Cooling air for the electronics enters through the removable canopy of an unmanned aircraft. This part guides it in, keeps rain out, and holds the canopy's front down. Datum: centre line; y from the nose, z from the ground.

- Canopy opening: y 120 to 178, 32 mm wide in front, 48 behind. The canopy's inside is at z 462 at y 112 and z 485 at y 178. The part is bonded to it.
- Filter: foam, 48 wide, y 179 to 189, standing on z 462.
- Drain: a 4 mm hole in the canopy's port side at y 208, z 464.5.
- Fuselage edge: underside at z 422, with a notch 25 mm wide that ends at y 178. The canopy is lowered 12 mm too far forward, then slides aft.
- Lift on the canopy's front: 60 N.
- 20 a year.

Ramp, gutter and hook would be three pieces to align and bond. PA12 powder makes them one, and 20 a year doesn't pay for a mould.

The floor lies at z 462 and is 2 mm thick. In front it runs out against the canopy, so a lip of 10 × 5 mm thickens that thin edge. Side walls 4 mm thick follow the canopy's inside and give it a bond face.

Air passes the filter and then a weir 10 mm high, which holds rain back. A 5 mm square gutter takes the water to the drain on the port side.

The hook is 24 mm wide, to fit the notch. Its toe ends at y 186: set 12 mm forward it drops through, and slid aft it catches 8 mm of the edge. On the 7 mm leg, 60 N × 9.5 mm is about 3 MPa. The floor is 6 mm thick round its root.

The model, in FreeCAD:

```python
"""Nose inlet. The sunken ramp of the cooling inlet, with the hook that holds the canopy's nose down."""

import FreeCAD as App
import Part
from FreeCAD import Vector
from math import cos, radians, sin, sqrt, tan

GLUE = 0.2
BOND = 0.1
DRAFT = tan(radians(3))
PLY = 4
POD_WALL, POD_AXIS, SEAM = 1.5, 365, 426
POD = [  # y, half width, bottom, top, fullness above and below the axis
    (0, 0, 365, 365, 2, 2), (10, 27, 338, 392, 2, 2), (40, 58, 311, 422, 2.1, 2.2), (100, 95, 284, 458, 2.2, 2.4),
    (180, 124, 262, 487, 2.3, 2.6), (300, 148, 247, 510, 2.4, 2.8), (450, 160, 239, 521, 2.5, 3), (620, 162, 237, 525, 2.7, 3),
    (780, 158, 239, 525, 2.8, 3), (900, 152, 245, 521, 2.8, 3), (1050, 141, 256, 515, 3, 3), (1150, 129, 270, 512, 3, 3),
    (1260, 112, 289, 508, 3, 3), (1480, 76, 328, 500, 3, 3)]
SHOULDER = [(0, 0), (450, 60), (640, 98), (760, 121), (900, 131), (1100, 131)]  # y, half width of the flat that meets the wing
INLET_Y, INLET_W, INLET_FLOOR, INLET_END = (120, 178), (32, 48), 462, 215
INLET_LIP = (10, 5)  # length and depth of the lip under the inlet's front edge
WEIR = 10
WEEP_D = 5
INLET_WEEP = 208
HOOK_W = 24
HOOK_T = 7
HOOK_NOTCH = 178
HOOK_CATCH = 8
Z = Vector(0, 0, 1)


def block(xs, ys, zs):
    """A box between limits."""
    (x0, x1), (y0, y1), (z0, z1) = xs, ys, zs
    return Part.makeBox(x1 - x0, y1 - y0, z1 - z0, Vector(x0, y0, z0))


def about(width, middle=0):
    return middle - width / 2, middle + width / 2


def steps(a, b, count):
    return [a + (b - a) * k / count for k in range(count + 1)]


def ring(run, corners):
    """A closed wire: a spline through the run, and lines back to its start by way of the corners."""
    curve = Part.BSplineCurve()
    curve.interpolate(Points=run, Parameters=[float(k) for k in range(len(run))])
    lines = Part.makePolygon([run[-1]] + corners + [run[0]])
    return Part.Wire([curve.toShape()] + lines.Edges)


def blend(rows, y, scale=float):
    """The row at y, on curves through the given rows that never overshoot them."""
    ys, y = [scale(r[0]) for r in rows], scale(y)
    k = max(0, min(len(rows) - 2, sum(s <= y for s in ys) - 1))
    h, t = ys[k + 1] - ys[k], (y - ys[k]) / (ys[k + 1] - ys[k])
    out = []
    for i in range(1, len(rows[0])):
        rates = [(rows[j + 1][i] - rows[j][i]) / (ys[j + 1] - ys[j]) for j in (max(k - 1, 0), k, min(k + 1, len(rows) - 2))]
        p, q = (2 * a * b / (a + b) if a * b > 0 else 0 for a, b in zip(rates, rates[1:]))
        out.append((1 - t) ** 2 * ((1 + 2 * t) * rows[k][i] + t * h * p) + t * t * ((3 - 2 * t) * rows[k + 1][i] + (t - 1) * h * q))
    return out


def oval(w, h, n, t):
    """A point of a superellipse, t degrees round from its side."""
    c, s = cos(radians(t)), sin(radians(t))
    r = (abs(c) ** n + abs(s) ** n) ** (-1 / n)
    return w * r * c, h * r * s


def hull(y, t):
    w, bottom, top, above, below = blend(POD, y, sqrt)
    if t >= 0:
        x, z = oval(w, top - POD_AXIS, above, t)
    else:
        x, z = oval(w, POD_AXIS - bottom, below, t)
        z += x * DRAFT * sin(radians(t)) ** 2
    return Vector(x, y, POD_AXIS + z)


def canopy(y, t):
    """The hull's top, squared up toward the wing."""
    p, (w, _, top, _, _) = hull(y, t), blend(POD, y, sqrt)
    x, z, wide, high = p.x, p.z - POD_AXIS, max(blend(SHOULDER, y)[0], w / 4), top - POD_AXIS
    extra = max(((abs(x) / wide) ** 8 + (abs(z) / high) ** 8) ** (-1 / 8) - 1, 0)
    grow = 1 + extra ** 3 / (extra ** 2 + 0.04 ** 2)
    return Vector(x * grow, y, POD_AXIS + z * grow)


def normal(surface, y, t):
    return (surface(y + 0.05, t) - surface(y - 0.05, t)).cross(surface(y, t + 0.05) - surface(y, t - 0.05)).normalize()


def under(surface, y, t, depth):
    """The point of the section at y that lies depth under the surface."""
    n = normal(surface, y, t)
    return surface(y, t) - Vector(n.x, 0, n.z) * (depth / (1 - n.y ** 2))


def faired(surface, stations, angles, depth, skirt):
    """The solid that lies depth under a surface, with a drafted skirt beyond its parting."""
    sections = []
    for y in stations:
        run = [under(surface, y, t, depth) for t in angles]
        out = (run[-1] - run[0]).normalize() * (skirt.Length * DRAFT)
        sections.append(ring(run, [run[-1] + skirt + out, run[0] + skirt - out]))
    return Part.makeLoft(sections, True, False, False, 8)


def canopy_body(depth):
    return faired(canopy, [16 + 1084 * s ** 1.5 for s in steps(0, 1, 30)], steps(0, 180, 48), depth, Z * -15)


front, back, top, tip = INLET_Y[0] - 8, HOOK_NOTCH - 2, SEAM - PLY - GLUE, HOOK_NOTCH + HOOK_CATCH
profile = [(back - HOOK_T, top - HOOK_T), (tip, top - HOOK_T), (tip, top - 2), (tip - 4, top), (back, top), (back, INLET_FLOOR - 2), (back - HOOK_T, INLET_FLOOR - 2)]
points = [Vector(-HOOK_W / 2, y, z) for y, z in profile]
hook = Part.Face(Part.makePolygon(points + points[:1])).extrude(Vector(HOOK_W, 0, 0))

inlet = block(about(INLET_W[1] + 8), (front, INLET_END), (INLET_FLOOR - 2, 520))
lip = block(about(INLET_W[1] + 8), (front, front + INLET_LIP[0]), (INLET_FLOOR - INLET_LIP[1], INLET_FLOOR))
gutter = block((0, 120), about(WEEP_D + 4, INLET_WEEP), (INLET_FLOOR - 2, INLET_FLOOR + WEEP_D + 2))
inlet = inlet.fuse([lip, gutter]).removeSplitter()
inlet = inlet.common(canopy_body(POD_WALL + BOND))
inlet = inlet.cut(block(about(INLET_W[1]), (INLET_Y[0] - 10, INLET_END - 2), (INLET_FLOOR, 520)))
inlet = inlet.cut(block(about(INLET_W[1]), (INLET_END - 2, INLET_END), (INLET_FLOOR + WEIR, 520)))
inlet = inlet.cut(block((0, 120), about(WEEP_D, INLET_WEEP), (INLET_FLOOR, INLET_FLOOR + WEEP_D)))
inlet = inlet.fuse(block(about(INLET_W[1] + 8), about(30, back - HOOK_T / 2), (INLET_FLOOR - 6, INLET_FLOOR)))
inlet = inlet.fuse(hook).removeSplitter()

result = inlet
Part.show(result)
```
